100,000 times a year, a cover must close the right gear case of a robot vacuum cleaner, carry the axle's outer bush and shield the wheel. Measured from the axle in the motor's face (x rearward, y down, z outboard), the case's rim lies at z 16.5, with 2.2 mm screws at (14.7, -10.3), (-37.9, -24.7) and (-20, 13.5). Gear pins of 2 mm at (-28.9, -9.2) and (-12.5, -11.2) may reach z 18.5; their gears end at z 10.2 and 15.7. Inside, the case's rim follows a belt round circles of 15 mm radius about the axle and both pins, and of 11.8 mm about the motor at (-39.7, 3.2); its wall is 1.4 mm thick there. The bush is 8 mm across, 2 long under a flange seated at z 20.5. The wheel, 60.8 mm across, fills z 21 to 37; a chassis rib stands at z 39.6 and the chassis floor at y 20. Chassis bosses end at y 10, with 2.9 mm screws at x ±39, z 29, and a shell rib bears down at y -33.65, z 29. If someone treads on the robot, the floor pushes the wheel up with 390 N at z 29; the axle's other bush sits in the case, with its middle at z 1.5.

Treading sets the layout: the load comes down from the shell rib and up through the bush, so one piece should join the two. I make lid and wheel hood a single ABS moulding.

The hood is a drum with walls of 1.2 to 1.6 mm. It clears the tyre by 1.7 mm or more and ends at z 39. Below, it is cut off 0.4 to 0.6 mm above the chassis floor. Its two feet have their screws at z 29, in the wheel's middle plane, so the wheel's load doesn't twist them.

The hood's wall is too weak for the tread where the shell rib stands now. The rib presses on it 10.7 mm outboard of the plate: 390 × 10.7 = 4170 N mm. Even if 50 mm of the 1.6 mm wall shared that, it would see 4170/(50 × 1.6²/6) = 195 MPa, and the wall's curve doesn't help fivefold. So I ask the shell's designer to move the rib inboard to z 17.4, where it bears on the edge of the plate. A straight tip would touch only the crown of that round edge, so the tip should be hollowed to a radius of 33.8 mm about the axle, 0.07 mm clear of the plate. At 16 mm long and 1.4 mm thick, it then presses with 390/(16 × 1.4) = 17 MPa. The wheel then pushes up 11.6 mm outboard of the rib, a couple of 390 × 11.6 = 4520 N mm. The feet alone can't hold it: the case's own foot stands far forward, at x -57.5, z 4, so the hood's front screw would take about 220 N, and its 3 mm foot would see 220 × 6.5/(16.5 × 3²/6) = 58 MPa. So I also ask for two short cross ribs on the shell, inboard of the plate at x ±7, that reach down to y -30 and stand against its inner face. They hold the top of the hood with 4520/42 = 108 N, and the feet, 42 mm lower, take the same in shear. Until the shell has these ribs, the hood doesn't bear a tread, so they must be in before tooling.

The plate over the gears is 1.8 mm thick. The bush sits in a 12 mm boss. The wheel overhangs it, so by the levers from the inner bush a bush 2 mm long under its flange would bear 390 × 27.5/19 = 564 N. Less the seat's lead-in and the bush's chamfer, 1.5 mm of its length would carry this: 564/(8 × 1.5) = 47 MPa, against about 40 for ABS at yield. So the seat is 3 mm deep, which leaves 1 mm of plate behind it, and I ask the bush's designer for 3 mm under the flange too. The bush's middle then lies at z 20, and it bears 390 × 27.5/18.5 = 580 N on 2.5 mm: 580/(8 × 2.5) = 29 MPa. The left cover takes the same bush, and needs the same seat. The pins' blind holes end at z 18.7, past the longest pin, under 1.3 mm caps. Bosses round the pins stop the gears with 0.2 to 0.3 mm of play. A lip 0.8 mm deep overlaps the case's rim inside and keeps dust out.

The part in CadQuery (millimetres):

```python
"""Right gear cover."""

import math
import cadquery as cq

RIB_DRAFT = 0.6
COVE = 0.8
BIG_HOLE = 3.2
SMALL_HOLE = 2.4
SMALL_BOSS = 5
SIDES = (-1, 1)  # front, rear
FLOOR_TOP = 10
PINION, SPUR = (0.5, 10, 0.35), (0.5, 56, -0.35)
LAST_PINION, LAST_SPUR = (0.6, 13, 0.3), (0.6, 43, -0.3)
PIN_D = 2
LONG_PIN = 18
PIN_ROOM = 0.7
PIN_FLOOR = 1.3
STAGE = PINION[0] * (PINION[1] + SPUR[1]) / 2
LAST_STAGE = LAST_PINION[0] * (LAST_PINION[1] + LAST_SPUR[1]) / 2
SECOND_Z = (4, 7, 13.2)
THRUST_D = 3.6
GEAR_Z, GEAR_ROOM, GEAR_WALL = 2.5, 15, 1.6  # from the motor's face; radius and wall of the cases
WHEEL_D = 60
WHEEL_W = 16
WHEEL_Y = 105
AXLE_Z = WHEEL_D / 2
CASE_Y, CASE_H, COVER_T, HOOD_R = 76, 16.5, 1.8, 32.2  # the hood clears the stretched tyre by 1.8, more than its tread is deep
HOOD_T = 1.3
TRAIN_ANGLES = (138, 187, 229)  # from the axle to the second pin, the first pin and the motor
CASE_SCREWS = [(14.7, 10.3), (-37.9, 24.7), (-20, -13.5)]
FOOT_Z, FOOT_T, FOOT_W = 20, 3, 8
HOOD_FOOT_X = 39
AXLE_D = 4
OUTER_BUSH = (4, 8, 3, 12, 2)  # bore, outside, length under the flange (2 would crush the seat under a tread), flange, its thickness
OUTER_BUSH_Z = 20.5


def slope(angle):
    return math.tan(math.radians(angle))


def polar(r, angle, about=(0, 0)):
    return about[0] + r * math.cos(math.radians(angle)), about[1] + r * math.sin(math.radians(angle))


PIN_2 = polar(LAST_STAGE, TRAIN_ANGLES[0])
PIN_1 = polar(STAGE, TRAIN_ANGLES[1], PIN_2)
MOTOR_AT = polar(STAGE, TRAIN_ANGLES[2], PIN_1)
WHEEL_Z = WHEEL_Y - WHEEL_W / 2 - CASE_Y  # the wheel's inner face, from the motor's face


def rib(x0, x1, y0, y1, root, tip, draft=RIB_DRAFT):
    """A drafted block from its root up to its tip, where it has the given sizes."""
    grow = 2 * (tip - root) * slope(draft)
    return (
        cq.Workplane("XY", origin=((x0 + x1) / 2, (y0 + y1) / 2, root))
        .rect(abs(x1 - x0) + grow, abs(y1 - y0) + grow)
        .extrude(tip - root, taper=draft)
    )


def post(d, root, tip, draft=RIB_DRAFT, at=(0, 0)):
    """A round post or cored hole from its root to its tip, where it is d across."""
    high = abs(tip - root)
    base = cq.Vector(at[0], at[1], min(root, tip))
    if not draft:
        return cq.Workplane(obj=cq.Solid.makeCylinder(d / 2, high, base))
    radii = (d / 2 + high * slope(draft), d / 2)
    low, top = radii if tip > root else radii[::-1]
    return cq.Workplane(obj=cq.Solid.makeCone(low, top, high, base))


def bore(d, mouth, end, lead=0.3, at=(0, 0)):
    """The tool for a parallel hole with a lead-in at its mouth."""
    tool = post(d, mouth, end, 0, at)
    if lead:
        tool = tool.union(post(d, mouth, mouth + math.copysign(lead, end - mouth), 45, at))
    return tool


def bush_seat(bush, mouth):
    return bore(bush[1] - 0.08, mouth, mouth - bush[2])


def hull(z, *circles):
    """The outline at height z of a belt round circles (x, y, r), given anticlockwise."""
    pairs = list(zip(circles, circles[1:] + circles[:1]))
    out = [math.degrees(math.atan2(b[1] - a[1], b[0] - a[0]) - math.acos((a[2] - b[2]) / math.dist(a[:2], b[:2]))) for a, b in pairs]
    outline = cq.Workplane("XY", origin=(0, 0, z)).moveTo(*polar(circles[0][2], out[-1], circles[0]))
    for k, (a, b) in enumerate(pairs):
        middle = out[k - 1] + (out[k] - out[k - 1]) % 360 / 2
        outline = outline.threePointArc(polar(a[2], middle, a), polar(a[2], out[k], a)).lineTo(*polar(b[2], out[k], b))
    return outline.close()


def gear_room(grow=0, z=0):
    return hull(z, (0, 0, GEAR_ROOM + grow), (*PIN_2, GEAR_ROOM + grow), (*PIN_1, GEAR_ROOM + grow), (*MOTOR_AT, 11.8 + grow))


def unit_foot(x, root, screw_z):
    """A lug that stands on a boss of the chassis, with the hole for its screw."""
    seat = FOOT_Z - AXLE_Z
    lug = rib(x + math.copysign(3.8, x), x - math.copysign(11, x), seat + 0.08, seat + FOOT_T - 0.08, root, screw_z + FOOT_W / 2)
    hole = (
        cq.Workplane("XZ", origin=(x, seat + FOOT_T / 2, screw_z))
        .circle(BIG_HOLE / 2)
        .extrude((FOOT_T + 0.5) / 2, both=True)
    )
    return lug.cut(hole)


def make_left_gear_cover():
    """It closes the gear case and carries the wheel's hood. Drawn for the left side, with y up; the mirror below makes the right one, with y down."""
    outside, sill, seat = CASE_H + COVER_T, FLOOR_TOP + 0.4 - AXLE_Z, LONG_PIN + PIN_ROOM

    lip = gear_room(-0.2).extrude(0.8, taper=RIB_DRAFT).mirror("XY").translate((0, 0, CASE_H))
    lip = lip.cut(gear_room(-1.2, CASE_H - 1).extrude(1, taper=RIB_DRAFT))
    for screw in CASE_SCREWS:
        lip = lip.cut(bore(SMALL_BOSS + 1, CASE_H, CASE_H - 1, 0, screw))

    # the hood on its feet
    cover = post(2 * (HOOD_R + HOOD_T), CASE_H, WHEEL_Z + WHEEL_W + 2)
    for s in SIDES:
        cover = cover.union(unit_foot(s * HOOD_FOOT_X, CASE_H, WHEEL_Y - CASE_Y))
    cover = cover.cut(post(2 * HOOD_R - 0.2, WHEEL_Z + WHEEL_W + 2, outside))
    cover = cover.edges("%CIRCLE").filter(lambda e: abs(e.Center().z - outside) < 0.01).fillet(COVE)

    # the plate over the gears
    plate = gear_room(GEAR_WALL - 0.15, CASE_H).extrude(COVER_T)
    plate = plate.union(post(SMALL_BOSS + 0.8, CASE_H, outside, 0, CASE_SCREWS[1]))
    cover = cover.union(plate)

    # the cove between plate and hood, above the front foot
    cover = (
        cover.edges("%CIRCLE")
        .filter(lambda e: abs(e.Center().z - outside) < 0.01 and e.radius() > HOOD_R and e.Center().y > 0)
        .fillet(COVE)
    )

    below_sill = (
        cq.Workplane("XY")
        .box(80, 30, 32, centered=False)
        .translate((-40, -30, -2))
        .rotate((0, 0, 0), (1, 0, 0), -RIB_DRAFT)
        .translate((0, sill, CASE_H))
    )
    cover = cover.cut(below_sill).union(lip)

    # the axle's bush
    cover = (
        cover.union(post(OUTER_BUSH[1] + 4, outside, OUTER_BUSH_Z, 0))
        .cut(bush_seat(OUTER_BUSH, OUTER_BUSH_Z))
        .cut(bore(AXLE_D + 0.6, CASE_H, OUTER_BUSH_Z, 0))
    )

    # the seats of the pins
    for pin in (PIN_1, PIN_2):
        cover = cover.union(post(4.4, outside, seat + PIN_FLOOR, 0, pin))
    cover = (
        cover.union(post(4.4, CASE_H, GEAR_Z + 7.9, at=PIN_1))
        .cut(bore(PIN_D + 0.05, GEAR_Z + 7.9, seat, at=PIN_1))
        .union(post(THRUST_D, CASE_H, GEAR_Z + SECOND_Z[2] + 0.3, 0, PIN_2))
        .cut(bore(PIN_D + 0.05, GEAR_Z + SECOND_Z[2] + 0.3, seat, at=PIN_2))
    )

    for screw in CASE_SCREWS:
        cover = cover.cut(bore(SMALL_HOLE, CASE_H, outside, 0, screw))
    return cover


result = make_left_gear_cover().mirror("XZ")
```
